A motor leaves the works with a bare ground shaft end, 14 mm in diameter and 30 mm long, and its key already in place. We need a guard that protects it from knocks and rust in transport, keeps the key from getting lost, stays on when the box is shaken, and comes off by hand without tools. Measured from the motor's mounting face, the key lies from 5 to 25 mm along the shaft, is 5 mm wide, and its top stands 9 mm from the shaft's axis. Level with that face the shaft steps up to 20 mm, and round the step lies a recess 2 mm deep and 54 mm across, within a collar that stands 2.5 mm proud of the face. 4,000 are needed a year, at the lowest cost.

It has to grip without a fastener and let go by hand, so I mould it in soft LDPE and let it stretch. The bore tapers by half a degree a side, which the mould's core needs anyway: 14.4 mm at the mouth, 13.88 mm at the closed end. It therefore slides on freely and grips only over the last 7 mm or so, where it is stretched by less than one per cent.

A hump covers the key, with 0.7 mm over its top and 0.4 mm on each side at the mouth, and still a little clearance at the far end, so the cap cannot pull on the key as it comes off. The wall is about 1 mm.

The cap alone does not keep off rust: at the mouth its bore stands 0.2 mm clear of the shaft all round, and damp air gets in. So the shaft end and its key get a film of rust-preventive oil before the cap goes on, to be wiped off when the motor is mounted. The cap still holds on the oiled shaft: its bore's slope of 0.009 a side lies well below the friction of oiled plastic on steel, about 0.05 at the least.

A 23 mm brim at the mouth gives fingernails an edge to pull on: it reaches 1.5 mm beyond the shaft's step, with 2 mm free behind it. The shallow flutes round the barrel run lengthwise, so they steady the fingers against twisting, but the brim takes the pull. They run out before the brim, and the part leaves a simple two-part mould.

The model, in FreeCAD:

```python
"""Shaft cap. Stretched on by its tapered bore; it shields the shaft end and keeps the key until the motor is mounted.

The motor's mounting face is z = 0, the shaft points toward -z, and the key lies on its +y side.
Before the cap goes on, shaft end and key get a film of rust-preventive oil: the bore's mouth lets damp air in."""

import math
import FreeCAD as App
import Part
from FreeCAD import Vector

SHAFT_END_D = 14
SHAFT_END_L = 30
CAP_D, CAP_TIGHT = 16.2, 0.12
CAP_WALL, CAP_BRIM_D, CAP_HUMP_W, CAP_HUMP_Y, CAP_HUMP_END, CAP_HUMP_NOSE = 1.0, 23, 7.6, 10.8, -27.5, 3
CAP_FLUTES, CAP_FLUTE_DEEP, CAP_FLUTE_START = 72, 0.2, -8


def tan(a):
    return math.tan(math.radians(a))


def outline(points, z):
    """A flat polygon at height z."""
    return Part.makePolygon([Vector(x, y, z) for x, y in points + points[:1]])


def section(points):
    """Half a section (radius, z) to revolve; a third number rounds its corner."""
    corners = [Vector(p[0], 0, p[1]) for p in points]
    bends = []
    for i, p in enumerate(points):
        corner = corners[i]
        if len(p) < 3:
            bends.append([corner])
            continue
        radius = p[2]
        back = (corners[i - 1] - corner).normalize()
        ahead = (corners[(i + 1) % len(corners)] - corner).normalize()
        half = back.getAngle(ahead) / 2
        length = radius / math.tan(half)
        middle = (back + ahead).normalize() * (radius / math.sin(half) - radius)
        bends.append([corner + back * length, corner + middle, corner + ahead * length])
    edges = []
    for i, bend in enumerate(bends):
        edges.append(Part.LineSegment(bends[i - 1][-1], bend[0]).toShape())
        if len(bend) == 3:
            edges.append(Part.Arc(*bend).toShape())
    return Part.Face(Part.Wire(edges))


CAP_DRAFT = SHAFT_END_L * tan(0.5)
CAP_MOUTH_R = (SHAFT_END_D - CAP_TIGHT) / 2 + CAP_DRAFT


def key_hump(half, top, z0, z1, nose, edge):
    """The hump over the key, with a round nose."""
    inset = (z0 - z1) * tan(0.6)
    wires = []
    for z, d in ((z0, 0), (z1, inset)):
        wires.append(outline([(-half + d, 2 + d), (half - d, 2 + d), (half - d, top - d), (-half + d, top - d)], z))
    hump = Part.makeLoft(wires, True, True)
    hump = hump.makeFillet(nose, [e for e in hump.Edges
                                  if abs(e.CenterOfMass.z - z1) < 0.01 and abs(e.CenterOfMass.x) > half / 2])
    outer_face = max(hump.Faces, key=lambda f: f.CenterOfMass.y)
    return hump.makeFillet(edge, [e for e in outer_face.Edges if e.CenterOfMass.z < z0 - 1])


def cap_outside():
    end, floor, pitch = -SHAFT_END_L - CAP_WALL, CAP_D / 2 - CAP_FLUTE_DEEP, 360 / CAP_FLUTES
    # runs out toward the brim
    flute = Part.makeLoft([outline([(r, 0), (r + 0.5, -0.7), (r + 0.5, 0.7)], z)
                           for r, z in ((floor, end), (CAP_D / 2 + CAP_DRAFT, CAP_FLUTE_START))], True, True)
    body = section([
        (0, 0),
        (CAP_BRIM_D / 2, 0),
        (CAP_BRIM_D / 2 - 0.1, -CAP_WALL, 0.5),
        (CAP_D / 2 + CAP_DRAFT + 0.05, -CAP_WALL, 1.2),
        (CAP_D / 2, end, 1),
        (0, end),
    ]).revolve(Vector(0, 0, 0), Vector(0, 0, 1), 360)
    # all round, but for the hump
    body = body.cut([flute.rotated(Vector(0, 0, 0), Vector(0, 0, 1), 90 + pitch * k)
                     for k in range(CAP_FLUTES) if abs(pitch * k - 180) < 150])
    hump = key_hump(CAP_HUMP_W / 2, CAP_HUMP_Y, -CAP_WALL / 2, CAP_HUMP_END, CAP_HUMP_NOSE, 0.8)
    return body.fuse(hump).removeSplitter()


def cap_inside():
    bore = Part.makeCone(CAP_MOUTH_R - CAP_DRAFT, CAP_MOUTH_R, SHAFT_END_L, Vector(0, 0, -SHAFT_END_L))
    hump = key_hump(CAP_HUMP_W / 2 - 0.9, CAP_HUMP_Y - 1.1, 0, CAP_HUMP_END + CAP_WALL, CAP_HUMP_NOSE - 0.9, 0.4)
    return bore.fuse(hump).removeSplitter()


result = cap_outside().cut(cap_inside())
Part.show(result)
```
